- Holds the pinion shaft and the motor that turn a robot's forearm. It closes an oil-filled gear room on the elbow. 1,500 a year.
- Datum: the elbow's flat joint face and the pinion axis. The motor axis is parallel, 58 mm to the left.
- The face has a 105 mm gear room round the pinion axis, a 28 mm pocket round the motor axis for the motor's pinion, and M5 threads at (45, −42), (−91, −43), (−85, 43) and (43.5, 41). Its 6 mm dowels stand at (−57, 44) and (54, −31).
- Pinion shaft: two 30202 taper bearings, 35 mm outside, their cups' backs 9.75 and 14 mm above the face. Thrust up to 1.2 kN either way. A 35 × 7 mm end cap, flush at 42 above the face, keeps the oil in.
- Motor: front bearing 28 mm outside, 4.5 to 12.5 above the face, with a 22 mm lip seal below it. Bare stator 70 × 18 mm, from 15 to 33. An end shield with three M4 screws on a 79 mm circle closes it at 42.
- Peak motor torque 3.5 N m. The stator's heat must get out.
- A plastic cover goes over everything against coolant. Two M4 screws hold it, one on the −y side and one on the +y side, 27 mm left of the pinion axis and 45 above the face.
- The motor's cable comes in through an M12 × 1.5 gland in the wall on the −y side, 81 mm left of the pinion axis and 22 above the face.

The gear mesh depends on two axes staying 58 mm apart, and the motor's air gap on stator and bearing sharing one axis, so one piece should hold both taper bearings, the motor's front bearing and its stator. A356 aluminium is light on a moving elbow and carries the stator's heat away. The shape is an open tray with bosses, so it can be sand-cast without a core.

The pinion's cups sit against a 4.25 mm web between their two seats. These seats are bored from opposite sides, and the 30 mm hole through the web is used to line up the second set-up. The stator is bonded into a frame with walls of about 6 mm, and a web ties that frame to the bearing boss.

A 3 mm spigot guides the housing into the gear room with 0.16 mm of play. The dowels do the locating, one in a hole and one in a slot, so their spacing need not match exactly. An O-ring groove runs round both shafts like a belt. A lip round the tray's rim carries the cover, with a ledge outside it for a gasket.

The model, in CadQuery:

```python
"""J4 drive housing. J4 is the axis that turns the forearm. z = 0 is the joint face, and z points away from the elbow; the pinion axis stands at x = 27, y = 177.9."""

import math
import cadquery as cq

FINE = {12: 1.5, 36: 1.5}  # ISO 261 fine
PITCH = {3: 0.5, 4: 0.7, 5: 0.8, 6: 1, 8: 1.25, 10: 1.5, **FINE}  # ISO 261 coarse
CLEAR = {3: 3.4, 4: 4.5, 5: 5.5, 6: 6.6, 8: 9, 10: 11, 16: 18}  # ISO 273 medium; M16 has 0.5 more
CAP_HEAD = {3: (5.5, 2.5), 4: (7, 3), 5: (8.5, 4), 6: (10, 5), 8: (13, 6), 10: (16, 8)}  # ISO 4762: head, key
GLAND = {1.5: (2, 1.15), 2: (2.5, 1.55)}  # O-ring groove by cord: width, depth; 23 % squeeze
DOWEL = {4: 12, 6: 16, 8: 18}  # ISO 2338 by diameter: length
SLOT_RUN, SLOT_PLAY = 1, 0.02  # a dowel's room along its slot and across it
FOAM = (3, 2)
DRAFT = 1.5
LEAD_IN = 0.5


def sin(angle):
    return math.sin(math.radians(angle))


def cos(angle):
    return math.cos(math.radians(angle))


def tan(angle):
    return math.tan(math.radians(angle))


def polar(radius, angle, at=(0, 0)):
    return at[0] + radius * cos(angle), at[1] + radius * sin(angle)


def circle(d, count, first=0, at=(0, 0)):
    return tuple(polar(d / 2, first + 360 * k / count, at) for k in range(count))


def box_points(x0, x1, y0, y1):
    return [(x0, y0), (x1, y0), (x1, y1), (x0, y1)]


def moved(spots, to):
    return tuple((to[0] + x, to[1] + y) for x, y in spots)


def pitch_radius(m, z, helix=0):
    return m * z / cos(helix) / 2


def tip_radius(m, z, shift, helix=0):
    return pitch_radius(m, z, helix) + m * (1 + shift)


def centres(a, b):
    return pitch_radius(*a) + pitch_radius(*b)


def pinion_height(m, z, shift, helix):
    """From the crown's pitch plane to its pinion's axis."""
    return tip_radius(m, z, shift, helix) - m


def inset(points, by):
    """The polygon with each side moved inward."""
    result = []
    for before, p, after in zip([points[-1], *points], points, [*points[1:], points[0]]):
        a, b = (cq.Vector(0, 0, 1).cross(cq.Vector(v[0] - u[0], v[1] - u[1], 0)).normalized() for u, v in ((before, p), (p, after)))
        shift = (a + b) * (by / (1 + a.dot(b)))
        result.append((p[0] + shift.x, p[1] + shift.y, max(p[2] - by, 2)))
    return result


CUP_FIT = 0.04
WIDE_PLAY = 0.16
BOND_GAP = 0.1
STATOR_D = 70
END_WINDING = 5
WINDING_D = 66
FRONT_BALLS_D, FRONT_BALLS_WIDTH = 28, 8  # BEARING 6001
TAPER_D = 35  # taper roller bearing 30202, 15 x 35 x 11.75, on the pinion shaft
J4_SPURS = ((1, 17), (1, 99))  # module, teeth
J4_CROWN_PINION = (2, 6, 0.3, -45)  # module, teeth, shift, helix
J4_CROWN_OFFSET = -27
RING_BACK = 23
J4_LOW = 210
J4_PINION_AT = (-J4_CROWN_OFFSET, J4_LOW - RING_BACK - pinion_height(*J4_CROWN_PINION))
J4_MOTOR_AT = (J4_PINION_AT[0] - centres(*J4_SPURS), J4_PINION_AT[1])
DRIVE_PLAN = [(-78, 121, 10), (89, 121, 14), (88, 238, 36), (-77, 238, 24)]
DRIVE_SCREWS, J4_ROOM = ((72, 136), (-64, 135), (-58, 221), (70.5, 219)), 105
DRIVE_DOWELS = ((-30, 222), (81, 147))
TRAY_FLOOR = 12
TRAY_RIM = 34
TRAY_LIP = 38
TRAY_BOSS = 42
TRAY_SHOULDER = (9.75, 14)
LIP_PLAN = inset(DRIVE_PLAN, 4.5)  # the cover goes over a lip and squeezes a foam gasket on the ledge round it
TRAY_REAR, TRAY_FRONT = LIP_PLAN[0][1], LIP_PLAN[2][1]
J4_GLAND = cq.Plane((-54, TRAY_REAR - 2, 22), (1, 0, 0), (0, -1, 0))
J4_COVER_SCREWS = (
    cq.Plane((0, TRAY_REAR - 0.1, 45), (1, 0, 0), (0, -1, 0)),
    cq.Plane((0, TRAY_FRONT + 0.1, 45), (-1, 0, 0), (0, 1, 0)),
)
J4_MOTOR_SEAL = (12, 22, 4)
FRONT_BALLS_Z = 4.5
STACK_Z = 15
SHIELD_SCREWS = circle(79, 3, 30)
LEAD_ANGLE = -45


def outline(points, corner=0):
    """A polygon with round corners; a third number at a point is its own radius."""
    sketch = cq.Sketch().polygon([p[:2] for p in [*points, points[0]]])
    for p in points:
        nearest = cq.selectors.NearestToPointSelector((p[0], p[1], 0))
        sketch = sketch.reset().vertices(nearest).fillet(p[2] if len(p) > 2 else corner)
    return sketch.reset()


def slab(low, high, points, corner=0, taper=0):
    """An outline drawn up from low to high, with its draft."""
    return cq.Workplane("XY", origin=(0, 0, low)).placeSketch(outline(points, corner)).extrude(high - low, taper=taper)


def boss(d, at, draft=2 * DRAFT):
    return cq.Workplane("XY", origin=(*at, TRAY_FLOOR)).circle(d / 2).extrude(TRAY_BOSS + 2 - TRAY_FLOOR, taper=draft)


def disc(d, low, high, *spots):
    return cq.Workplane("XY", origin=(0, 0, low)).pushPoints(spots).circle(d / 2).extrude(high - low)


def spun(points):
    """A body of revolution about z, from points (radius, height)."""
    return cq.Workplane("XZ").polyline(points).close().revolve(360, (0, 0, 0), (0, 1, 0))


def seat(d, floor, mouth, at):
    """A bore with a lead-in at its mouth."""
    lead = math.copysign(LEAD_IN, mouth - floor)
    return spun([(0, floor), (d / 2, floor), (d / 2, mouth - lead), (d / 2 + LEAD_IN, mouth), (0, mouth)]).translate((*at, 0))


def hole(plane, d, depth, drill, drill_depth):
    """A tapped or reamed hole with the drill's end under it."""
    tool = spun([
        (0, 0), (d / 2, 0), (d / 2, -depth), (drill / 2, -depth),
        (drill / 2, -drill_depth), (0, -drill_depth - drill / 2 / tan(70)),
    ])
    return cq.Workplane(obj=tool.val().moved(plane.location))


def tapped(plane, screw, depth):
    return hole(plane, screw, depth, screw - PITCH[screw], depth + 3 * PITCH[screw])


def doweled(plane, d):
    depth = DOWEL[d] / 2 + 1
    return hole(plane, d, depth, d - 0.2, depth + 1)


def slotted(spot, d, centre):
    """A slot that points at the first dowel."""
    angle = math.degrees(math.atan2(spot[1] - centre[1], spot[0] - centre[0]))
    width = d + SLOT_PLAY
    return cq.Workplane("XY", origin=(*spot, 0)).slot2D(width + SLOT_RUN, width, angle).extrude(DOWEL[d] / 2 + 1)


def belt(circles, grow, depth):
    (a, big), (b, small) = circles
    way, spread = math.degrees(math.atan2(b[1] - a[1], b[0] - a[0])), math.degrees(math.acos((big - small) / math.dist(a, b)))
    big, small = big + grow, small + grow
    return (
        cq.Workplane("XY")
        .moveTo(*polar(big, way + spread, a))
        .threePointArc(polar(big, way + 180, a), polar(big, way - spread, a))
        .lineTo(*polar(small, way - spread, b))
        .threePointArc(polar(small, way, b), polar(small, way + spread, b))
        .close()
        .extrude(depth)
    )


def drive_housing_casting():
    part = (
        slab(-3, TRAY_LIP, DRIVE_PLAN, taper=DRAFT)
        .faces(">Z").workplane(origin=(0, 0, TRAY_LIP))
        .placeSketch(outline([(x, y, r + 3) for x, y, r in inset(DRIVE_PLAN, 7.5)]))
        .cutBlind(TRAY_FLOOR + 2 - TRAY_LIP, taper=2)
    )
    part = part.union(boss(49, J4_PINION_AT))
    part = part.union(boss(83, J4_MOTOR_AT, DRAFT))  # the motor's frame
    for spot in moved(SHIELD_SCREWS, J4_MOTOR_AT):
        part = part.union(boss(14, spot, DRAFT))
    for web, top in (((-44, 0, -24, 31), TRAY_LIP - 1), ((0, 52, -12, 25), TRAY_BOSS + 2)):  # to the wall and to the boss
        part = part.union(slab(TRAY_FLOOR, top, moved(box_points(*web), J4_MOTOR_AT), 3, DRAFT))
    for low, high in ((TRAY_REAR - 2, 136), (223, TRAY_FRONT + 2)):
        part = part.union(slab(TRAY_FLOOR, 52, box_points(-9, 9, low, high), 2, 1))
    return part


part = drive_housing_casting()

# joint face and spigot
spigot = disc(J4_ROOM - WIDE_PLAY, -3, 0, J4_PINION_AT).faces("<Z").chamfer(LEAD_IN)
part = part.cut(disc(250, -3, 0, J4_PINION_AT).cut(spigot))

# inner bearing seat
part = part.cut(seat(TAPER_D - CUP_FIT, TRAY_SHOULDER[0], -3, J4_PINION_AT))

# shaft way, clocked in the next set-up
part = part.cut(disc(30, TRAY_SHOULDER[0] - 0.5, TRAY_SHOULDER[0] + 6, J4_PINION_AT))

# dowels
part = part.cut(doweled(cq.Plane((*DRIVE_DOWELS[0], 0), (1, 0, 0), (0, 0, -1)), 6))
part = part.cut(slotted(DRIVE_DOWELS[1], 6, DRIVE_DOWELS[0]))

# motor pinion clearance
part = part.cut(disc(26, -3, 0, J4_MOTOR_AT))

# O-ring groove
DRIVE_GROOVE = ((J4_PINION_AT, 54), (J4_MOTOR_AT, 16))
width, depth = GLAND[1.5]
part = part.cut(belt(DRIVE_GROOVE, width / 2, depth).cut(belt(DRIVE_GROOVE, -width / 2, depth)))

# cover ledge
ledge = TRAY_RIM - FOAM[1]
part = part.cut(slab(ledge, ledge + 21, inset(LIP_PLAN, -8)).cut(slab(ledge, ledge + 21, LIP_PLAN)))

# boss end and end shield face
part = part.cut(disc(52, TRAY_BOSS, TRAY_BOSS + 13, J4_PINION_AT))
part = part.cut(disc(94, TRAY_BOSS, TRAY_BOSS + 11, J4_MOTOR_AT))

# outer bearing seat
part = part.cut(seat(TAPER_D - CUP_FIT, TRAY_SHOULDER[1], TRAY_BOSS, J4_PINION_AT))

# stator seat, rotor room and winding room
part = part.cut(seat(STATOR_D + BOND_GAP / 2, STACK_Z, TRAY_BOSS, J4_MOTOR_AT))
part = part.cut(disc(WINDING_D + 2, FRONT_BALLS_Z + FRONT_BALLS_WIDTH, STACK_Z, J4_MOTOR_AT))
part = part.cut(
    cq.Workplane("XY", origin=(*J4_MOTOR_AT, STACK_Z - END_WINDING - 1))
    .circle(WINDING_D / 2 + 1)
    .circle(38 / 2)
    .extrude(4)
)

# motor bearing seat and motor seal seat
part = part.cut(seat(FRONT_BALLS_D, FRONT_BALLS_Z, FRONT_BALLS_Z + FRONT_BALLS_WIDTH, J4_MOTOR_AT))
part = part.cut(disc(J4_MOTOR_SEAL[1], -0.5, FRONT_BALLS_Z + 0.5, J4_MOTOR_AT))

# lead notch
part = part.cut(disc(13, TRAY_BOSS - 10, TRAY_BOSS, polar(38, LEAD_ANGLE, J4_MOTOR_AT)))

# screws
part = part.cut(disc(CAP_HEAD[5][0] + 1, TRAY_FLOOR, TRAY_LIP, *DRIVE_SCREWS))
part = part.cut(disc(CLEAR[5], -1, TRAY_FLOOR, *DRIVE_SCREWS))

# end shield screws
for spot in moved(SHIELD_SCREWS, J4_MOTOR_AT):
    part = part.cut(tapped(cq.Plane((*spot, TRAY_BOSS), (1, 0, 0), (0, 0, 1)), 4, 10))

# gland
part = part.cut(cq.Workplane(J4_GLAND).circle(19 / 2).extrude(3))
part = part.cut(tapped(J4_GLAND, 12, 9.5))

# cover screws
for side in J4_COVER_SCREWS:
    part = part.cut(tapped(side, 4, 9))

result = part
```
